The foredeck is 3 mm of formed ASA, curved, and too thin for what we screw to it. Design the reinforcement that goes under it, 200 a year. The underside can't be reached once the boat is closed, and no screw hole may open into the hull.

Lengths are from the line through the two aerials, heights from the deck's outer face at each fitting. The aerial sockets are 130 mm to each side of the middle. Each has a body 16 mm across that hangs 20 mm down, and four M3 screws on an 18.26 mm square, reaching 9 mm down. A branch can pull 30 N at the aerial's tip, 512 mm up. The flange is 25.4 mm square.

A carrying handle has M5 screws 59 mm further forward, 60 mm to each side, reaching 16 mm down. It takes the boat's 190 N, and by prying about 220 N on each screw.

One plate joins all four fittings, about 300 mm across the boat, so their pull spreads over a wide bond and not over a patch of thin skin. It is nearly 5 mm thick and follows the deck's curved underside with 0.2 mm for adhesive. That surface is the reason for printing it in PA12: no flat stock would fit.

A branch's 30 N at 512 mm makes 15 N m, and the two far screws of the socket take about 340 N each. So there is a boss 36 mm across under each aerial, reaching 14 mm below the deck's face. Its four holes stop 3 mm short of the bottom and take M3 inserts 6 mm long. The socket's body passes through a 16.6 mm hole.

Under the handle's screws, hexagonal pockets hold M5 cap nuts, which close the holes from below. The nuts bear on nearly 8 mm of beam under the deck.

The middle carries little, so a window of 50 x 130 mm saves weight there.

CAD program (FreeCAD, mm):

```python
"""Foredeck beam. Bonded under the foredeck from side to side. It keeps the blind inserts of the antenna sockets and the cap nuts of the bow handle,
so that both are screwed on from outside and no screw hole opens into the bow.

x runs forward from the aft edge of the boat's rub rail, y to port, z up from the soles of her skegs. The line through the aerials is at x = 718;
the deck's outer face is at z = 254 under the aerials and at z = 258 under the handle."""

import math
import FreeCAD as App
import Part
from FreeCAD import Vector

SIDES = (1, -1)  # port, starboard
WALL = 3
BOND = 0.1
PRINT_PLAY = 0.3  # a side, where a printed face slips over another
SHEER_Z = 220
LAND_Z = 287
COAMING_Z = 298
RIM = 3
HULL_INSET = 13
SHEER = [(0, 0), (0, 60), (0, 115), (0, 158), (0, 192), (24, 212), (95, 214), (130, 275), (170, 336), (270, 316), (370, 302),
         (430, 240), (500, 197), (620, 190), (760, 172), (880, 136), (965, 82), (1017, 0)]
SHOULDER_Z = [231] * 6 + [232, 233, 234, 234, 234, 235, 238, 242, 244, 246, 243, 239]
HOUSE_AFT = ((29, 235), (36, 264))  # x, z at the foot and top of the deck house's aft wall
HOUSE_SIDE = ((165, 243), (154, 281))  # y, z at the foot and top of its sides
HOUSE_FOOT = [*((HOUSE_AFT[0][0], y, HOUSE_AFT[0][1]) for y in (0, 50, 92, 125)), (31, 150, 236), (50, 165, 239), (105, 165, 242),
              *((x, *HOUSE_SIDE[0]) for x in (150, 200, 290, 405, 476, 514)), (595, 135, 257), (690, 90, 260), (765, 55, 256), (810, 26, 255), (825, 0, 255)]
HOUSE_TOP = [*((HOUSE_AFT[1][0], y, HOUSE_AFT[1][1]) for y in (0, 46, 86, 116)), (39, 142, 262), (58, 156, 264), (110, 156, 274),
             *((x, *HOUSE_SIDE[1]) for x in (150, 200, 290, 405, 470, 500)), (538, 118, 277), (568, 84, 277), (585, 53, 277), (592, 26, 277), (594, 0, 277)]
PLINTH_Z = [271, 271, 271, 272, 276, 280] + [283] * 7 + [282] * 5
HATCH = [(113, 0), (113, 35), (113, 65), (115, 95), (127, 119), (148, 131), (172, 135), (198, 137), (235, 137), (300, 137), (365, 136),
         (425, 132), (470, 121), (505, 101), (530, 76), (545, 49), (552, 23), (553, 0)]
ANTENNA_AT = (718, 130, 254)
N_HOLES = (18.26, 18.26)
N_BODY_D = 16
BOW_HANDLE_AT = (777, 0, 258)
HANDLE_SPAN = 120
FOREDECK_BEAM, BEAM_T = [(690, 0), (690, 70), (674, 110), (674, 151), (738, 151), (768, 122), (795, 72), (795, 0)], 5  # half outline
BEAM_WINDOW, ANTENNA_BOSS, BOW_HANDLE_GRIP = (735, 50, 130), 14, 11  # x, length, width; depths of deck and beam
SMALL_INSERT = (4, 3, 6)
CAP_NUT = (8, 4)


def sided(point, side):
    return (point[0], side * point[1], *point[2:])


def corners(centre, size):
    return [(centre[0] + i * size[0] / 2, centre[1] + j * size[1] / 2) for i in (-1, 1) for j in SIDES]


ANTENNAS = [Vector(*sided(ANTENNA_AT, side)) for side in SIDES]
ANTENNA_SCREWS = [place + Vector(*p) for place in ANTENNAS for p in corners((0, 0), N_HOLES)]
HANDLE_FEET = [Vector(*BOW_HANDLE_AT) + Vector(0, side * HANDLE_SPAN / 2, 0) for side in SIDES]


def line(half):
    """Poles of a closed cubic spline: the half mirrored, with a pole added between each two."""
    poles = [Vector(*p) for p in half] + [Vector(*sided(p, -1)) for p in half[-2:0:-1]]
    return [q for a, b, c in zip(poles[-1:] + poles, poles, poles[1:] + poles[:1]) for q in ((a + b * 6 + c) * (1 / 8), (b + c) * 0.5)]


def tangents(poles):
    return [(c - a).normalize() for a, c in zip(poles[-1:] + poles, poles[1:] + poles[:1])]


def level(plan, z, inset=0):
    """A plan outline at one height, or at a list of heights, moved in by inset."""
    heights = z if isinstance(z, list) else [z] * len(plan)
    return [p + Vector(t.y, -t.x, 0) * inset for p, t in zip(line([(*p, h) for p, h in zip(plan, heights)]), tangents(line(plan)))]


def stretches(poles, count=8):
    """The closed spline of these poles, in a few edges."""
    cuts, loop = [round(k * len(poles) / count) for k in range(count + 1)], poles[-1:] + poles + poles[:2]
    edges = []
    for a, b in zip(cuts, cuts[1:]):
        curve = Part.BSplineCurve()
        curve.buildFromPolesMultsKnots(loop[a:b + 3], [1] * (b - a + 7), [float(k) for k in range(b - a + 7)], False, 3)
        edges.append(curve.toShape())
    return edges


def closed(poles):
    return Part.Wire(stretches(poles))


def blend(knuckle, along, back, on, steps=6):
    """Points and slopes at even steps along the parabola that rounds a knuckle; neither leg gets four times as wide as the other."""
    start, end = [knuckle + leg * (1 / math.hypot(1, leg.cross(along).Length / other.cross(along).Length / 4)) for leg, other in ((back, on), (on, back))]

    def slope(t):
        return (knuckle - start) * (1 - t) + (end - knuckle) * t

    run = [0]
    for k in range(12):
        run.append(run[-1] + slope((k + 0.5) / 12).Length)
    shares = []
    for k in range(steps + 1):
        s = run[-1] * k / steps
        i = max(j for j in range(12) if run[j] <= s)
        shares.append((i + (s - run[i]) / (run[i + 1] - run[i])) / 12)
    return [(start * (1 - t) ** 2 + knuckle * (2 * t * (1 - t)) + end * t * t, slope(t)) for t in shares]


def skin(lines, blends, wall):
    """A solid lofted through closed lines, from the flange to the flat end. Each knuckle is
    rounded over the given shares of the panels before and after it. wall moves the surface inward."""
    bands = []
    for before, knuckle, after, (f, g) in zip(lines, lines[1:], lines[2:], blends):
        rows = zip(*(blend(p, t, (a - p) * f, (b - p) * g) for a, p, b, t in zip(before, knuckle, after, tangents(knuckle))))
        bands.append([[p + t.cross(slope).normalize() * wall for (p, slope), t in zip(row, tangents([p for p, _ in row]))] for row in rows])
    faces = [Part.Face(closed(bands[0][0])), Part.Face(closed(bands[-1][-1]))]
    panels = [[[p + (q - p) * (k / 4) for p, q in zip(a[-1], b[0])] for k in range(5)] for a, b in zip(bands, bands[1:])]
    for rows in bands + panels:
        faces += Part.makeLoft([closed(poles) for poles in rows], False, False, False, 8).Faces
    shell = Part.Compound(faces)
    shell.sewShape()
    solid = Part.makeSolid(shell)
    if not solid.isValid():
        solid.fix(1e-7, 1e-7, 1e-3)
    return solid


def deck_loft(wall):
    lines = [level(SHEER, SHEER_Z + WALL, RIM), level(SHEER, SHEER_Z + WALL, HULL_INSET), level(SHEER, SHOULDER_Z, 17), line(HOUSE_FOOT), line(HOUSE_TOP),
             level(HATCH, PLINTH_Z, -8), level(HATCH, LAND_Z, -2), level(HATCH, LAND_Z, 18), level(HATCH, COAMING_Z, 21), level(HATCH, COAMING_Z, 31)]
    return skin(lines, [(0.3, 0.28), (0.64, 0.55), (0.35, 0.12), (0.26, 0.6), (0.2, 0.4), (0.45, 0.25), (0.15, 0.3), (0.62, 0.7)], wall)


def seat_pad(radius, wall, edge=10, draft=45, depth=18):
    """A level seat, formed in a sloping shell."""
    lean, r = math.radians(draft), edge - wall
    half = (lean + math.pi / 2) / 2
    # drawn on the -x side, which is turned uphill: the seam stays buried in the deck
    knee = Vector(-radius - r * math.cos(lean), 0, r * math.sin(lean) - edge)
    middle = Vector(-radius - r * math.cos(half), 0, r * math.sin(half) - edge)
    rim = Vector(-radius, 0, -wall)
    foot = Vector(knee.x - (depth + knee.z) * math.tan(lean), 0, -depth)
    sides = Part.makePolygon([knee, foot, Vector(0, 0, -depth), Vector(0, 0, -wall), rim])
    profile = Part.Wire(sides.Edges + [Part.Arc(rim, middle, knee).toShape()])
    return Part.Face(profile).revolve(Vector(0, 0, 0), Vector(0, 0, 1), 360)


def settle(shape, place):
    """A round shape moved to its place, with its x turned down the slope of the deck."""
    return shape.rotated(Vector(0, 0, 0), Vector(0, 0, 1), math.copysign(60, place.y)).translated(place)


def drill(places, d, depth):
    """Flat-bottomed holes that start at each place and go down its z."""
    return [Part.makeCylinder(d / 2, depth, place - Vector(0, 0, depth)) for place in places]


def round_uprights(block, radius):
    return block.makeFillet(radius, [e for e in block.Edges if e.BoundBox.ZLength > 1])


feet, (window_x, *window) = HANDLE_FEET, BEAM_WINDOW
loft = deck_loft(WALL)
deck_skin = loft.fuse([settle(seat_pad(15, WALL), place) for place in feet]
                      + [settle(seat_pad(16, WALL, 7, 22, 19), place) for place in ANTENNAS])

plan_z, height = SHEER_Z + 5, LAND_Z - SHEER_Z
outline = [sided(p, -1) for p in FOREDECK_BEAM[1:-1]] + FOREDECK_BEAM[-2:0:-1]
plan = Part.Face(Part.makePolygon([Vector(*p, plan_z) for p in outline + outline[:1]]))
beam = round_uprights(plan.extrude(Vector(0, 0, height)), 10)
opening = Part.makeBox(*window, height, Vector(window_x - window[0] / 2, -window[1] / 2, plan_z))
beam = beam.cut(round_uprights(opening, 20))
beam = beam.cut(loft.translated(Vector(0, 0, -BEAM_T)))

bosses = []
for places, radius, depth in ((ANTENNAS, 18, ANTENNA_BOSS), (feet, 11, BOW_HANDLE_GRIP + CAP_NUT[1])):
    bosses += [settle(Part.makeCylinder(radius, depth, Vector(0, 0, -depth)), place) for place in places]
beam = beam.fuse(bosses)
beam = beam.common(deck_skin.translated(Vector(0, 0, -2 * BOND)))

beam = beam.cut(drill(feet, 5.4, BOW_HANDLE_GRIP))
beam = beam.cut(drill(ANTENNAS, N_BODY_D + 2 * PRINT_PLAY, 2 * ANTENNA_BOSS))
beam = beam.cut(drill(ANTENNA_SCREWS, SMALL_INSERT[0], WALL + SMALL_INSERT[2] + 2))

nut_r = (CAP_NUT[0] / 2 + 2 * BOND) / math.cos(math.pi / 6)
nut = [Vector(nut_r * math.cos(k * math.pi / 3), nut_r * math.sin(k * math.pi / 3), -BOW_HANDLE_GRIP) for k in range(6)]
pocket = Part.Face(Part.makePolygon(nut + nut[:1])).extrude(Vector(0, 0, -CAP_NUT[1]))
beam = beam.cut([pocket.translated(place) for place in feet])

result = beam.removeSplitter()
Part.show(result)
```
